- Removable front half of a clamp round a trim router's barrel, on a CNC machine. Taking it off frees the router.
- The barrel is 65 mm across; its axis is the datum.
- The fixed half is 95 mm wide and 40 mm high, and its face is 0.5 mm behind the axis. It has four M6 threads, 13 mm deep, at 39.5 mm each side of the axis, 8 and 32 mm above the lower edge.
- The screws are M6 x 30 with 10 mm heads, driven from the front.
- The joint must hold 64 N along the barrel: 50 N from the cutter and 14 N of weight.
- A forward pull at the cutter presses the barrel on this half's lower edge with 176 N.
- Dust and vibration. 500 a year, with no casting die.

Grip is easily had. At a friction of 0.2, 64 N needs 160 N on each half of the clamp, or 40 N a screw. The forward pull asks more: 176 x 32 / 24 = 235 N on the two lower screws. Both are far below what an M6 gives. The shape follows the screws and the barrel instead.

It is milled from 6061-T6 bar, 95 x 40 mm like the face it meets. The ears are 19.5 mm thick, so an M6 x 30 screw enters the fixed half's thread by 9.5 mm. Between the ears the cap slopes in to a flat front, 37 mm ahead of the axis. That leaves 4.5 mm of wall at the front and about 3.8 mm at the thinnest on the slopes.

A 7.5 mm radius joins each ear to its slope and stops just short of the screw heads. The cap's rear face is 0.5 mm ahead of the axis, so the halves stay 1 mm apart and the screws press on the barrel alone.

The part in build123d (millimetres):

```python
"""Clamp cap."""

from build123d import *

CLEAR = {2: 2.4, 3: 3.4, 4: 4.5, 5: 5.5, 6: 6.6}
BARREL_D = 65
HOLDER_W = 95
HOLDER_H = 40
HOLDER_GAP = 1
CAP_EAR, CAP_FRONT, CAP_FLAT, CAP_ROOT = 20, 37, 15, 31
HOLDER_SCREWS = [(s * 39.5, z) for s in (-1, 1) for z in (8, 32)]
HIGH = (Align.CENTER, Align.CENTER, Align.MAX)


def at(point, z=(0, 0, 1), x=None):
    """A place whose z points along z, and whose x along x."""
    return Location(Plane(origin=point, z_dir=z, x_dir=x or ((0, 1, 0) if abs(z[0]) > 0.9 else (1, 0, 0))))


NY = (0, -1, 0)


def bores(spots, d, depth):
    """Flat-bottomed holes, each down the z of its spot."""
    with Locations(*spots):
        Cylinder(d / 2, depth, align=HIGH, mode=Mode.SUBTRACT)


CAP_SIDE = [(HOLDER_W / 2, -HOLDER_GAP / 2), (HOLDER_W / 2, -CAP_EAR), (CAP_ROOT, -CAP_EAR), (CAP_FLAT, -CAP_FRONT)]
CAP_ROOT_R = 7.5

with BuildPart() as p:
    with BuildSketch() as s:
        Polygon(*[(-x, y) for x, y in CAP_SIDE], *CAP_SIDE[::-1], align=None)
        fillet([v for v in s.vertices() if abs(abs(v.X) - CAP_ROOT) < 1e-6], CAP_ROOT_R)
        Circle(BARREL_D / 2, mode=Mode.SUBTRACT)
    extrude(amount=HOLDER_H)
    bores([at((x, -CAP_EAR, z), NY) for x, z in HOLDER_SCREWS], CLEAR[6], CAP_EAR)

result = p.part
```
